A gripper hand is rolled by a small gear motor beside it. Please design the pinion on the motor's shaft; we build 60 hands a year.

Datum: rear face of the large gear, z toward the motor.
- The gear has 72 spur teeth of module 1, is 8 mm wide and hardened. Its axis is 46 mm from the motor's.
- The motor's shaft is 8 mm, with a flat 3 mm from its axis, and comes in from +z as far as z 0.5.
- The case leaves room from z −1 to 16, and 28 mm across.

Peak torque at the hand is 20 N m, in both directions; a brake in the motor also holds the hand through this pinion. The case is greased and closed.

At 46 mm and module 1 the pair has 92 teeth, so the pinion gets 20, enough to avoid undercut. It sees 20 / 3.6 = 5.6 N m, or 560 N on a tooth. Over the full 8 mm face that is about 220 MPa at the root, which calls for hardened steel: 42CrMo4, turned, broached, hobbed, then hardened.

A D-shaped bore takes the torque on the shaft's flat, at about 165 MPa, with 0.02 mm of play. A set screw alone would have to carry reversing torque by friction; here the M4 screw only keeps the pinion in place.

That screw sits in a hub that brings the length to 15 mm and leaves 1 mm free at each end. The hub is 16 mm across. This is less than the 17.5 mm at the tooth roots, so the hob runs out freely, and it still gives the screw 5 mm of thread above the flat.

The part in FreeCAD (millimetres):

```python
"""Roll pinion."""

import FreeCAD as App
import Part
from FreeCAD import Vector
from math import acos, cos, pi, radians, sin, tan

X = Vector(1, 0, 0)
Z = Vector(0, 0, 1)

EDGE = 0.5  # lead-in chamfer
MOTOR_SHAFT, SHAFT_FLAT = 8, 3  # the small gear motors' shafts, and their flats from the axis
BACKLASH = 0.15
ROLL_PINION, ROLL_MODULE, ROLL_FACE = 20, 1, 8
HUB_D, LENGTH = 16, 15


def spin(section):
    """Revolves a half section of (radius, z) about z."""
    points = [Vector(r, 0, z) for r, z in section]
    return Part.Face(Part.makePolygon(points + points[:1])).revolve(Vector(0, 0, 0), Z, 360)


def tooth_gap(module, teeth):
    """One gap between involute teeth of 20 degrees, centred on +x."""
    pitch_r = module * teeth / 2
    pressure = radians(20)
    base_r, root_r, tip_r = pitch_r * cos(pressure), pitch_r - 1.25 * module, pitch_r + 1.1 * module

    def flank(r, side):
        roll = acos(min(base_r / r, 1))
        half = pi / 2 / teeth + BACKLASH / 2 / pitch_r + (tan(roll) - roll) - (tan(pressure) - pressure)
        return Vector(r * cos(half), side * r * sin(half), 0)

    middle_r = (base_r + tip_r) / 2
    edges = [
        Part.LineSegment(flank(root_r, -1), flank(base_r, -1)),
        Part.Arc(flank(base_r, -1), flank(middle_r, -1), flank(tip_r, -1)),
        Part.Arc(flank(tip_r, -1), Vector(tip_r + 0.2, 0, 0), flank(tip_r, 1)),
        Part.Arc(flank(tip_r, 1), flank(middle_r, 1), flank(base_r, 1)),
        Part.LineSegment(flank(base_r, 1), flank(root_r, 1)),
        Part.LineSegment(flank(root_r, 1), flank(root_r, -1)),
    ]
    return Part.Face(Part.Wire([e.toShape() for e in edges]))


def hob(blank, module, teeth, z0, z1):
    """Cuts spur teeth; one points along +x."""
    profile = tooth_gap(module, teeth).translated(Vector(0, 0, z0 - 0.1))
    gap = profile.extrude(Z * (z1 - z0 + 0.2))
    return blank.cut([gap.rotated(Vector(0, 0, 0), Z, (k + 0.5) * 360 / teeth) for k in range(teeth)])


def d_bore(blank, length):
    """Broached to a gear motor's shaft: the flat carries the torque, at 165 MPa for 5.6 N m, and the set screw only keeps the pinion in its place."""
    flat = Part.makeBox(MOTOR_SHAFT, 2 * MOTOR_SHAFT, length, Vector(SHAFT_FLAT + 0.02, -MOTOR_SHAFT, 0))
    blank = blank.cut(Part.makeCylinder(MOTOR_SHAFT / 2, length).cut(flat))
    mouth = MOTOR_SHAFT / 2 + EDGE
    for z, along in ((0, Z), (length, -Z)):
        blank = blank.cut(Part.makeCone(mouth, 0, mouth, Vector(0, 0, z), along))
    return blank


tip_r = ROLL_MODULE * (ROLL_PINION + 2) / 2
hub_r = HUB_D / 2
pinion = spin([
    (0, 0),
    (0, LENGTH),
    (hub_r - EDGE, LENGTH),
    (hub_r, LENGTH - EDGE),
    (hub_r, ROLL_FACE),
    (tip_r - EDGE, ROLL_FACE),
    (tip_r, ROLL_FACE - EDGE),
    (tip_r, EDGE),
    (tip_r - EDGE, 0),
])
# the seam of the blank goes into a gap, so that it splits no tooth
pinion = pinion.rotated(Vector(0, 0, 0), Z, 180 / ROLL_PINION)
pinion = hob(pinion, ROLL_MODULE, ROLL_PINION, 0, ROLL_FACE)
pinion = d_bore(pinion, LENGTH)
pinion = pinion.cut(Part.makeCylinder(4 / 2, 10, Vector(0, 0, ROLL_FACE + 3.5), X))

result = pinion
Part.show(result)
```
